This part is the front housing of a small gearhead. It bolts to the machine and holds the output shaft. All z positions run from the machine's face, positive toward the motor.

- Machine: 60 H7 bore, four M6 screws on a 75 mm circle.
- Two 6003 bearings (35 mm outside) at z = -24.5 to -14.5 and -9.5 to 0.5. The shaft has a collar between their inner rings.
- Lip seal, 35 mm outside, at z = -33.5 to -26.5. The shaft's hub shoulder is at z = -35.5 and must stay free.
- A rotating carrier: 28 mm hub from z = 1, 39 mm plate from z = 3.
- Gear case: face at z = 8, spigot 46.98 mm by 1.5 mm, four M3 screws on a 53 mm circle, a 3 mm dowel at 45° between them.
- Loads: 370 N radial at z = -48, 450 N toward the motor, 14.7 N m.
- Splashes and dust; 6,000 a year.

The bearings see 1,073 N in front and 703 N behind, and their seat must stay tight when warm. Grey iron grows with heat much as the steel rings do, and it casts well in sand round one core. The outside tapers from 50.5 mm to 49.5 mm for draft.

Pilot, mounting face and the 35 mm seat are turned in one clamping, so the shaft runs true to the machine. Seal and bearings share that one bore.

Thrust ends on a lip behind the rear bearing. Only 2.5 mm lies between bearing and carrier plate, so the lip is 1.5 mm thick and leaves 1 mm clear. Its 30 mm bore passes the carrier's hub. A 37 mm circlip groove stops the front bearing.

The flange is 65 mm square and 8 mm thick, with 7 mm holes. A 47 mm recess centres the gear case, so the dowel only has to set its angle.

The part in CadQuery (millimetres):

```python
"""Nose."""

from math import cos, radians, sin, tan
import cadquery as cq

LEAD_IN = 0.5  # chamfer of seats, spigots and shaft ends
EDGE = 0.3  # chamfer of small seats and plain edges
DEEP_DRAFT = 1.0
PITCH = {2: 0.4, 2.5: 0.45, 3: 0.5, 4: 0.7, 5: 0.8}
OUTPUT_BEARING = (17, 35, 10)  # 6003: bore, outside, width
NOSE_CLIP = (37, 1.5, 31)  # DIN 472 35: groove, thickness, inside
CLIP_PLAY = 0.1
FLANGE, FLANGE_T, FLANGE_R = 65, 8, 2.5
FLANGE_CIRCLE, FLANGE_HOLE = 75, 7
PILOT_D, PILOT_L, PILOT_BAND = 60, 6.5, 0.03  # h7, for the machine's bore
PILOT_MEAN = PILOT_D - PILOT_BAND / 2
NOSE_D, NOSE_L, NOSE_R, NOSE_ROOT_R = 50.5, 34.5, 2.5, 3
NOSE_TIP_D = NOSE_D - 2 * (NOSE_L - PILOT_L) * tan(radians(DEEP_DRAFT))
NOSE_LIP_D, NOSE_LIP_Z, NOSE_LIP_T = 30, 0.5, 1.5  # the carrier clears the lip with the shaft pulled out against its circlip
CARRIER_ROOM_D = 41
SPIGOT_D = 47
RECESS_L = 1.6
CASE_SCREW = 3
CASE_SCREWS = 4
CASE_SCREW_CIRCLE = 53
CASE_THREAD_L, CASE_DRILL_L = 10.5, 12
DOWEL_D = 3
DOWEL_ANGLE = 45
DOWEL_HOLE_L = 5
SHAFT_TIP = 60.5
COLLAR_L = 5
SEAT_END = SHAFT_TIP + NOSE_LIP_Z
COLLAR_END = SEAT_END - OUTPUT_BEARING[2]
COLLAR_START = COLLAR_END - COLLAR_L
CLIP_GROOVE_Z = COLLAR_START - OUTPUT_BEARING[2] - SHAFT_TIP


def polar(radius, angle):
    return radius * cos(radians(angle)), radius * sin(radians(angle))


def ring_of(circle, count, start=0):
    return [polar(circle / 2, start + 360 * k / count) for k in range(count)]


CASE_HOLES = ring_of(CASE_SCREW_CIRCLE, CASE_SCREWS)
FLANGE_HOLES = ring_of(FLANGE_CIRCLE, 4, 45)
DOWEL = polar(CASE_SCREW_CIRCLE / 2, DOWEL_ANGLE)


def turned(*corners):
    """A turned shape about Z, from the corners (diameter, z) of its half section."""
    return (
        cq.Workplane("XZ")
        .polyline([(d / 2, z) for d, z in corners])
        .close()
        .revolve(360, (0, 0, 0), (0, 1, 0))
    )


def blind_hole(d, depth):
    """A blind hole that goes down from z = 0 and ends in a drill's point."""
    return turned((0, 0), (d, 0), (d, -depth), (0, -depth - 0.3 * d))


def tapped_hole(thread, thread_depth, depth):
    """A drilled hole from z = 0 downward, with its thread at the major diameter."""
    drill = thread - PITCH[thread]
    return turned((0, 0), (thread, 0), (thread, -thread_depth), (drill, -thread_depth),
                  (drill, -depth), (0, -depth - 0.3 * drill))


bore, (groove_d, clip_t, _) = OUTPUT_BEARING[1], NOSE_CLIP
groove_start, recess = CLIP_GROOVE_Z - clip_t - CLIP_PLAY, FLANGE_T - RECESS_L

flange = (
    cq.Workplane("XY")
    .rect(FLANGE, FLANGE)
    .extrude(FLANGE_T)
    .edges("|Z")
    .fillet(FLANGE_R)
    .faces(">Z")
    .workplane(origin=(0, 0, FLANGE_T))
    .pushPoints(FLANGE_HOLES)
    .hole(FLANGE_HOLE)
)

# Pilot and drafted nose, with the root and the tip rounded
pilot = (
    turned((0, 0), (PILOT_MEAN, 0), (PILOT_MEAN, -PILOT_L + LEAD_IN), (PILOT_MEAN - 2 * LEAD_IN, -PILOT_L),
           (NOSE_D, -PILOT_L), (NOSE_TIP_D, -NOSE_L), (0, -NOSE_L))
    .edges(cq.selectors.RadiusNthSelector(1))
    .fillet(NOSE_ROOT_R)
    .edges("<Z")
    .fillet(NOSE_R)
)

# Seal and bearing seat, circlip groove, lip, carrier room and the recess for the case
inside = turned((0, -NOSE_L), (bore + 2 * LEAD_IN, -NOSE_L), (bore, -NOSE_L + LEAD_IN),
                (bore, groove_start), (groove_d, groove_start), (groove_d, CLIP_GROOVE_Z), (bore, CLIP_GROOVE_Z),
                (bore, NOSE_LIP_Z), (NOSE_LIP_D, NOSE_LIP_Z), (NOSE_LIP_D, NOSE_LIP_Z + NOSE_LIP_T),
                (CARRIER_ROOM_D, NOSE_LIP_Z + NOSE_LIP_T), (CARRIER_ROOM_D, recess), (SPIGOT_D, recess),
                (SPIGOT_D, FLANGE_T - EDGE), (SPIGOT_D + 2 * EDGE, FLANGE_T), (0, FLANGE_T))

nose = flange.union(pilot).cut(inside)
case_hole = tapped_hole(CASE_SCREW, CASE_THREAD_L, CASE_DRILL_L)
for x, y in CASE_HOLES:
    nose = nose.cut(case_hole.translate((x, y, FLANGE_T)))
nose = nose.cut(blind_hole(DOWEL_D, DOWEL_HOLE_L).translate((*DOWEL, FLANGE_T)))

result = nose
```
